- Joins a drone's front leg tube to the underside of its frame deck.
- Datum: the middle of the seat on the deck. The deck is level and 3 mm thick.
- The leg's axis runs down from the datum, 22.9° from vertical.
- Leg: aluminium tube, 25 mm outside, 1.5 mm wall. It ends 24 mm from the datum along the axis and has a level 5.1 mm cross hole at 46 mm.
- Deck: two 5.5 mm holes, 7 mm either side of the datum on a level line square to the leg's lean. M5 × 12 screws come from above.
- Room: an opening 34 mm wide in the tray below.
- Load: 441 N up through the foot on a heavy landing, with about 32 N m at the seat.
- Outdoors, in spray and mud. 800 a year.

Everything here is round about the leg's axis except the seat. So the socket is turned from 6061-T6 bar, 30 mm across, and its top is then cut off at 22.9° to lie flat on the deck. No bracket or wedge is needed.

The tube enters a 25.1 mm bore for 54 mm, over twice its own diameter, so the socket's walls take the bending and the M5 cross bolt only keeps the tube in. The wall is 2.45 mm. The full 32 N m on its weakest section, at the bolt hole (1,035 mm³), gives 31 MPa.

The top 24 mm stays solid for two M5 threads, 11 mm deep and square to the deck. With the screws 14 mm apart and the seat's edge as fulcrum, the worse one carries about 1.3 kN, which a stainless M5 bears easily.

CAD program (CadQuery, mm):

```python
"""Front leg socket. The origin is the middle of its seat; Z runs up the leg's axis, 22.9 degrees from vertical, and Y lies level."""

import math
import cadquery as cq

PITCH = 0.8

SKID_D = 25
SKID_SPLAY = 10
LEG_RAKE = 20.7
LEG_SOCKET_D, LEG_SOCKET_PLUG = 30, 24
LEG_SOCKET_LENGTH = 78
LEG_BOLT_AT, LEG_SCREW_OFFSET = 46, 7

leg_lean = math.acos(math.cos(math.radians(SKID_SPLAY)) * math.cos(math.radians(LEG_RAKE)))
length, r = LEG_SOCKET_LENGTH, LEG_SOCKET_D / 2
bore_r = SKID_D / 2 + 0.05

seat = cq.Workplane(
    cq.Plane(
        origin=(0, 0, 0),
        xDir=(math.cos(leg_lean), 0, -math.sin(leg_lean)),
        normal=(math.sin(leg_lean), 0, math.cos(leg_lean)),
    )
)
screws = [(0, LEG_SCREW_OFFSET), (0, -LEG_SCREW_OFFSET)]

socket = (
    cq.Workplane("XZ")
    .polyline([
        (bore_r + 0.5, -length),
        (bore_r, -length + 0.5),
        (bore_r, -LEG_SOCKET_PLUG),
        (0, -LEG_SOCKET_PLUG),
        (0, 10),
        (r, 10),
        (r, -length),
    ])
    .close()
    .revolve(360, (0, 0, 0), (0, 1, 0))
    .cut(seat.rect(80, 80).extrude(40))
)

# A tapped hole; a blind one is drilled three pitches deeper than its thread.
socket = socket.cut(seat.pushPoints(screws).circle((5 - PITCH) / 2).extrude(-(11 + 3 * PITCH)))
socket = socket.cut(seat.pushPoints(screws).circle(5 / 2).extrude(-11))

bolt = cq.Workplane("XZ", origin=(0, r, -LEG_BOLT_AT)).circle(5.1 / 2).extrude(LEG_SOCKET_D)
result = socket.cut(bolt)
```
